A grey trim cap covers the part of a black winch pod that people see from below and behind; it carries no load but must survive knocks, and 40 are needed a year. Measured from the trolley's middle, the rope's axis and the rail's underside, the pod's smooth skin spans 400 to 592 mm behind and reaches 224 mm down at 74 mm out, 400 to 589 and 225 at 150 mm out, 407 to 573 and 216 at 230 mm out, 425 to 557 and 204 at 275 mm out, and 456 to 538 and 183 at its end, 318 mm out, with each section below 108 mm down a half superellipse of exponent 2.6, and upright above that. The cap must follow this skin closely and go on in one straight push.

The skin curves both ways, and a flat or simply bent piece would gape at its edges. The cap is therefore a shell offset from the pod's own surface: its inside lies 0.2 mm off the skin for the glue, and its outside 2 mm further. That is thick enough for a knock, since the pod backs it everywhere.

I draw the outline square on to a view from behind and 35° below, which is how people see it. It has six corners, with radii from 6 to 120 mm, and is about 169 mm wide and 157 mm high in that view. The edges are cut along the same direction, so the cap can be pushed on that way.

Forty a year don't justify a mould for such a shape. It is printed in resin and painted grey before it is glued on.

CAD program (CadQuery, mm):

```python
"""Right pod cap."""

import math
import cadquery as cq

BOND = 0.2  # glue line between covers
HULL_HIGH = -70
POD = [(74, -400, -592, -224), (150, -400, -589, -225), (230, -407, -573, -216), (275, -425, -557, -204), (318, -456, -538, -183)]  # x, front, rear, bottom
POD_WAIST = -108
POD_FULL = 2.6
POD_R = 9
CAP_TILT, CAP_T = 35, 2  # the cap faces back and down
CAP = [(313, 228), (144, 257), (144, 185), (181, 96), (262, 108), (313, 146)]  # its outline as seen square on
CAP_R = (6, 16, 80, 14, 120, 14)


def through(rows, t):
    """The smooth curve through rows of (t, value), at t."""
    return sum(v * math.prod((t - b) / (a - b) for b, _ in rows if b != a) for a, v in rows)


def steps(start, end, count):
    return [start + (end - start) * k / count for k in range(count + 1)]


def outline(points, radii):
    """A polygon with one corner radius for each corner."""
    sketch = cq.Sketch().polygon([*points, points[0]])
    for (x, y), r in zip(points, radii):
        sketch = sketch.reset().vertices(cq.selectors.NearestToPointSelector((x, y, 0))).fillet(r)
    return sketch.reset()


def pod_section(x, inset):
    front, rear, bottom = (through([(row[0], row[k]) for row in POD], x) for k in (1, 2, 3))
    flare = [math.hypot(1, through([(row[0], row[k]) for row in POD], x + 1) - v) for k, v in ((1, front), (2, rear), (3, bottom))]
    front, rear, bottom = front - inset * flare[0], rear + inset * flare[1], bottom + inset * flare[2]
    middle, half, deep = (front + rear) / 2, (front - rear) / 2, POD_WAIST - bottom
    points = [cq.Vector(x, rear, HULL_HIGH + inset), cq.Vector(x, rear, (POD_WAIST + HULL_HIGH) / 2)]
    for turn in steps(0, math.pi, 12):
        c, s = math.cos(turn), math.sin(turn)
        r = (abs(c) ** POD_FULL + abs(s) ** POD_FULL) ** (-1 / POD_FULL)
        points.append(cq.Vector(x, middle - half * r * c, POD_WAIST - deep * r * s))
    points += [cq.Vector(x, front, points[1].z), cq.Vector(x, front, points[0].z)]
    return cq.Wire.assembleEdges([
        cq.Edge.makeSpline(points, parameters=list(range(len(points)))),
        cq.Edge.makeLine(points[-1], points[0]),
    ])


def pod(inset):
    """The body of the +x winch pod, so far inside its skin."""
    sections = [pod_section(x, inset) for x in steps(POD[0][0] - max(inset, 0), POD[-1][0] - inset, 8)]
    body = cq.Workplane(obj=cq.Solid.makeLoft(sections))
    return body.faces(">X").edges().sort(lambda e: e.Length())[-1].fillet(POD_R - inset)


def make_right_pod_cap():
    tilt = math.radians(CAP_TILT)
    view = cq.Plane(origin=(0, 0, 0), xDir=(1, 0, 0), normal=(0, -math.cos(tilt), -math.sin(tilt)))
    return (
        cq.Workplane(view)
        .workplane(offset=485)
        .placeSketch(outline(CAP, CAP_R))
        .extrude(150)
        .intersect(pod(-BOND - CAP_T))
        .cut(pod(-BOND))
    )


result = make_right_pod_cap()
```
